A slit clamp ring on a drone's arm is closed by an M5 screw from above. Its lock nut is below, where fingers hardly get a grip. This piece lets a hand run the nut up.

- Jaw: a flat underside, 10 mm wide. The screw ends 16 mm below it.
- The ring itself is 40 mm across. Its centre is 27 mm to one side of the screw's axis and 7 mm above the jaw's underside. A blend between jaw and ring starts 5.4 mm from the screw's axis.
- Lock nut: M5, 8 mm across flats, 6.2 mm high; the screw must pass right through it.
- For the final 1.5 N m, which gives 1.5 kN, an 8 mm spanner must hold this piece.
- 2,000 a year, outdoors.

A 20 mm knurled disc is easy to turn by hand, but held against the jaw it would strike the ring. So a neck, 4.5 mm long, drops it to where the ring curves away; the gap there is about 0.9 mm.

The neck is 10 mm in diameter, so it ends just short of the blend. Two flats, 8 mm apart, take the spanner. Bored 5.5 mm for the screw, it keeps 47 mm² of metal, and 1.5 kN presses that with only 32 MPa.

The lock nut sits in a slot 8.2 mm wide, 3.5 deep, which holds its flats. Six millimetres of metal lie between nut and jaw, so the screw still passes the nut by 3.8 mm.

It is turned and knurled from 6061 bar; the flats and slot are milled. The steel nut has the thread, so aluminium is strong enough. Anodising protects it.

The model, in CadQuery:

```python
"""Thumb nut. The knurled knob round the clamp ring's lock nut, drawn upside down: z = 0 bears on the jaw's underside, and z runs down from it."""

import cadquery as cq

CLEAR = {3: 3.4, 4: 4.5, 5: 5.5, 6: 6.4, 8: 8.4}  # ISO 273 clearance holes
KNOB_D, KNOB_T, KNOB_EDGE = 20, 5, 0.6
KNOB_NECK_D, KNOB_NECK_L, KNOB_FLATS, KNOB_SEAT, KNOB_POCKET = 10, 4.5, 8, 6, (14, 8.2)  # the pocket holds the lock nut's flats

KNOB_H = KNOB_NECK_L + KNOB_T
KNOB_OUTSIDE = [(KNOB_NECK_D / 2, 0), (KNOB_NECK_D / 2, KNOB_NECK_L), (KNOB_D / 2 - KNOB_EDGE, KNOB_NECK_L), (KNOB_D / 2, KNOB_NECK_L + KNOB_EDGE),
                (KNOB_D / 2, KNOB_H - KNOB_EDGE), (KNOB_D / 2 - KNOB_EDGE, KNOB_H)]

knob = (
    cq.Workplane("XZ")
    .polyline([(CLEAR[5] / 2, 0), *KNOB_OUTSIDE, (CLEAR[5] / 2, KNOB_H)])
    .close()
    .revolve(360, (0, 0), (0, 1))
)
flats = (
    cq.Workplane("XY")
    .rarray(1, KNOB_FLATS + KNOB_D, 1, 2)
    .rect(KNOB_D, KNOB_D)
    .extrude(KNOB_NECK_L)
)
pocket = (
    cq.Workplane("XY")
    .workplane(offset=KNOB_SEAT)
    .slot2D(*KNOB_POCKET)
    .extrude(KNOB_H - KNOB_SEAT)
)

result = knob.cut(flats).cut(pocket)
```
